- 4,000 a year, for the forearm of a small robot arm that works in dust and splashes.
- The piece joins an elbow casting to a wrist housing, whose faces stand 123.05 mm apart. Datum: the elbow casting's face, z = 0.
- Both neighbours are 63 mm across and have the same socket: bore 54.0, 7 deep, outside 61. A rubber band lies round each socket and must seal against this piece.
- Each socket has six countersunk holes for M3 × 8 screws, the first at 30°, at z = −3.5 and z = 126.55. A slot at 0° takes a 3 mm index pin.
- Bending reaches 70 Nm when the elbow is forced against its brake.
- Supply and data wires run through to the wrist, with a plug up to 19 mm wide.

Two equal sockets allow a very simple piece. One straight 44 mm bore runs from end to end and leaves 5 mm of wall in the 53.93 mm spigots, enough thread for the M3 screws. With the middle at 54 mm outside, the wall stays 5 mm there too, so the bore needs no steps.

Bending is no concern: the section modulus is 8,650 mm³, so 70 Nm gives 8 MPa. A wider bore in the middle would save some weight, but needs a boring bar to work behind a narrower mouth.

I turn it from 6061 hollow bar and anodise it against splashes and handling. Collars of 63 mm, 2 mm wide before their rounding, stop against the neighbours' faces, give the rubber bands a face to seal on and continue the outside. Flares 6 mm long lead down to the tube. The spigots are 0.3 mm shorter than the sockets, so only the collars set the length.

The model, in CadQuery:

```python
"""Forearm tube."""

import cadquery as cq

FOREARM = 213.2
WRIST_LENGTH = 85.35
GAP = 1.2
BAND_STEP = 1.0
SOCKET_WALL = 3.5
INDEX_DEPTH = 5
SPIGOT_FIT = 0.07
LEAD_IN = 0.4
DOWEL_SEAT = 2.98  # reamed under size, it grips an ISO 2338 m6 pin


class Size:
    """One size of joint. z runs from the housing's output face to the cap; the port points along +x."""

    def __init__(self, name, port_d, port_z, band, radials):
        self.name = name
        self.port_d = port_d
        self.port_z = port_z
        self.band = band
        self.radials = radials
        self.seat_d = self.port_d - 2 * BAND_STEP
        self.socket_d = self.seat_d - 2 * SOCKET_WALL


SMALL = Size("Small", port_d=63, port_z=42, band=7, radials=6)
SMALL_PORT = WRIST_LENGTH - SMALL.port_z - GAP
BEND_X = 48
FORE_D, FORE_BORE, FORE_LENGTH = 54, 44, FOREARM - BEND_X - SMALL_PORT
COLLAR, SPIGOT_SHORT = 3, 0.3
FLARE = 6


def tube_end(j, d, flare):
    """One end of an arm tube, with the collar's face at z = 0: spigot, collar and flare."""
    r, tip = (j.socket_d - SPIGOT_FIT) / 2, SPIGOT_SHORT - j.band
    return [(r - LEAD_IN, tip), (r, tip + LEAD_IN), (r, 0), (j.port_d / 2, 0), (j.port_d / 2, COLLAR), (d / 2, COLLAR + flare)]


def at_both_ends(z):
    """Picks the edges centred at height z from either collar's face."""
    return lambda e: min(abs(e.Center().z - z), abs(e.Center().z - (FORE_LENGTH - z))) < 0.01


def drilled(d, depth):
    """Flat-bottomed or through holes along x, one in each spigot."""
    return (
        cq.Workplane("YZ", origin=(SMALL.socket_d / 2, 0, 0))
        .pushPoints([(0, -SMALL.band / 2), (0, FORE_LENGTH + SMALL.band / 2)])
        .circle(d / 2)
        .extrude(-depth)
    )


near = tube_end(SMALL, FORE_D, FLARE)
outside = near + [(r, FORE_LENGTH - z) for r, z in near[::-1]]
inside = [(FORE_BORE / 2, outside[0][1]), (FORE_BORE / 2, outside[-1][1])]

tube = (
    cq.Workplane("XZ")
    .polyline(outside + inside[::-1])
    .close()
    .revolve(360, (0, 0, 0), (0, 1, 0))
)
tube = tube.edges("%CIRCLE").filter(at_both_ends(COLLAR)).fillet(3)
tube = tube.edges("%CIRCLE").filter(at_both_ends(COLLAR + FLARE)).fillet(6)

# radial screws
screws = drilled(3, 6)
for k in range(SMALL.radials):
    tube = tube.cut(screws.rotate((0, 0, 0), (0, 0, 1), 360 * (k + 0.5) / SMALL.radials))

# index pins
tube = tube.cut(drilled(DOWEL_SEAT, INDEX_DEPTH + 1))

result = tube
```
